The clamping beam of a sheet shear swings aside on an upright hinge, and this is the piece it turns on. It stands in two fixed ears, each 25 mm thick with a 20 mm H7 hole; the lower ear's underside is the datum and the upper ear's top is 143 mm above it. Between them the beam turns on two flanged bushes of 20 mm bore, each 16.5 mm long and lying next to an ear. Clamping a sheet loads the bush at the upper ear with an estimated 9.4 kN sideways, or up to 18 kN if the beam's latch takes no share. An M8 set screw in the middle of each ear must stop the piece from turning or climbing, and it must still pull out after years of use. 200 a year.

Bending decides the material. From the middle of the upper ear to the middle of its bush is about 21 mm, so 9.4 kN makes 198 N m and 253 MPa in a 20 mm pin. If the latch took nothing, 18 kN would give about 485 MPa. Quenched and tempered 42CrMo4 stands both; mild steel would bend at the first.

The pin is turned and ground to 19.96 mm, a running fit in ears and bushes. At 143 mm it ends flush with both ears, and 1 mm chamfers lead it through the bushes.

Two flats, 10 mm long and about 1.5 mm deep, lie one at the middle of each ear. The set screws bear in them, which locks the pin both ways. Any burr they raise stays below the ground diameter, so the pin can still be drawn.

CAD program (CadQuery, mm):

```python
"""Hinge pin. Origin: its lower end. The flats face +x."""

import cadquery as cq

RUN = 0.04
TABLE_H = 760
PIVOT_Z = 825
BRACKET_TOP = 78
HINGE_D = 20
EAR_T = 25
HINGE_FLAT = 8.5
HINGE_FLAT_L = 10
EAR_ZS = (TABLE_H, PIVOT_Z + BRACKET_TOP - EAR_T)

flats = (
    cq.Workplane("XY")
    .pushPoints([(HINGE_FLAT, 0, z - EAR_ZS[0] + (EAR_T - HINGE_FLAT_L) / 2) for z in EAR_ZS])
    .box(5, HINGE_D, HINGE_FLAT_L, centered=(False, True, False))
)

result = (
    cq.Workplane("XY")
    .circle((HINGE_D - RUN) / 2)
    .extrude(EAR_ZS[1] + EAR_T - EAR_ZS[0])
    .edges("%CIRCLE")
    .chamfer(1)
    .cut(flats)
)
```
